- Keeps fingers and hair off the rim of a throwing wheel, and lets the user see whether its tyre is worn.
- Datum: the wheel's centre; z along its shaft toward the motor, y away from the ball's path.
- Wheel: 48 mm across, 14 mm wide, up to 9,000 rpm. Its 12 mm hub reaches to z −13, and its set screw at z −10 must stay reachable.
- The ball passes on the −y side, which must stay open. Its tube runs along x with its axis at y −42; it is 48 mm across, and 54.4 mm from x 27 on.
- Mount: flat face at z 11.5, with holes for two 2.9 mm tapping screws at x ±30, y 0. They come from the motor's side and reach z 1.5.
- A returned ball may hit it at 20 m/s, or 0.54 J.
- Indoors; wiped with household cleaner.
- 6,000 a year.

It has to be clear and survive being hit, which points to polycarbonate; acrylic is as clear but cracks more easily round screws. Moulding suits 6,000 curved pieces.

The guard is rather more than half a ring, open toward the ball. Outside it is 62.4 mm across, and the wall is 2.4 mm. That leaves 4.5 mm round the tyre, room for the rubber to grow at speed. At the free end a lip turns inward to 25.5 mm radius, 1 mm beyond the tyre's side, so a finger can't slip in along the rim. The middle stays open, which keeps the set screw within reach and lets air in, but a fingertip can still touch the tyre's side there.

The ring and its lip run on past the posts, to y −12 at the lip and y −13.2 at the mount. Half a ring would end at y 0 and its posts at y −3.4, which leaves 14.6 mm open above the ball's tube, or 11.4 mm above its thicker part, enough for a finger to reach the bare rim. The longer ring leaves 5.4 mm above the tube and 2.2 mm above its thicker part, and stays clear of the ball. At the lip, where the tube curves away, the gap is 7.6 mm, still less than the 8.6 mm of a child's test finger.

Two posts, 6.8 mm thick at the mount, stand at x ±30 and clear the tyre by 2.6 mm. The screws bite about 10 mm into them. Their pilot holes are 2.6 mm at the mouth and 2.4 mm at the screw's tip, wide for a 2.9 mm screw, because polycarbonate under lasting hoop stress tends to crack.

CAD program (OpenSCAD, mm):

```openscad
// Wheel guard.

$fn = 192;

RIB_DRAFT = 0.6;
SHUT_OFF = 3;  // on edges where the halves of a mould slide shut
PILOT_PC = 2.6;
MOUNT_BACK = 11.5;
POST_R = 30;
WHEEL_GUARD_R = 31;
WHEEL_GUARD_FACE = -10;
EDGE_R = 2;

// A boss, or the pin that leaves a hole: d across at z0, narrowing down to z1.
module peg(at, d, z0, z1, draft = RIB_DRAFT) {
    length = z0 - z1;
    translate([at[0], at[1], z1])
        cylinder(h = length, r1 = d / 2 - length * tan(draft), r2 = d / 2);
}

// The wall and its inward lip, with a radius on the outer edge of the face.
module ring() {
    face = WHEEL_GUARD_FACE;
    outer = WHEEL_GUARD_R - 0.1;
    lean = atan(0.3 / (MOUNT_BACK - face));
    centre = [outer + EDGE_R * tan(lean) - EDGE_R / cos(lean), face + EDGE_R];
    steps = 24;

    rotate_extrude()
        polygon(concat(
            [[WHEEL_GUARD_R + 0.2, MOUNT_BACK]],
            [for (i = [0:steps])
                let (a = -lean - (90 - lean) * i / steps)
                centre + EDGE_R * [cos(a), sin(a)]],
            [
                [25.6, face],
                [25.5, face + 2],
                [WHEEL_GUARD_R - 2.5, face + 2],
                [WHEEL_GUARD_R - 2.2, MOUNT_BACK]
            ]
        ));
}

// The side toward the ball; it starts well past the posts, so that no finger gets in above the ball's tube.
module guard_opening() {
    z0 = WHEEL_GUARD_FACE - 1;
    z1 = MOUNT_BACK + 2;
    rotate([90, 0, 90])
        linear_extrude(height = 80, center = true)
            polygon([
                [-40, z0],
                [-12, z0],
                [-12 - (z1 - z0) * tan(SHUT_OFF), z1],
                [-40, z1]
            ]);
}

difference() {
    union() {
        difference() {
            ring();
            guard_opening();
        }
        for (s = [-1, 1])
            peg([s * POST_R, 0], 6.8, MOUNT_BACK, WHEEL_GUARD_FACE);
    }
    for (s = [-1, 1])
        peg([s * POST_R, 0], PILOT_PC, MOUNT_BACK + 1, WHEEL_GUARD_FACE + 2);
}
```
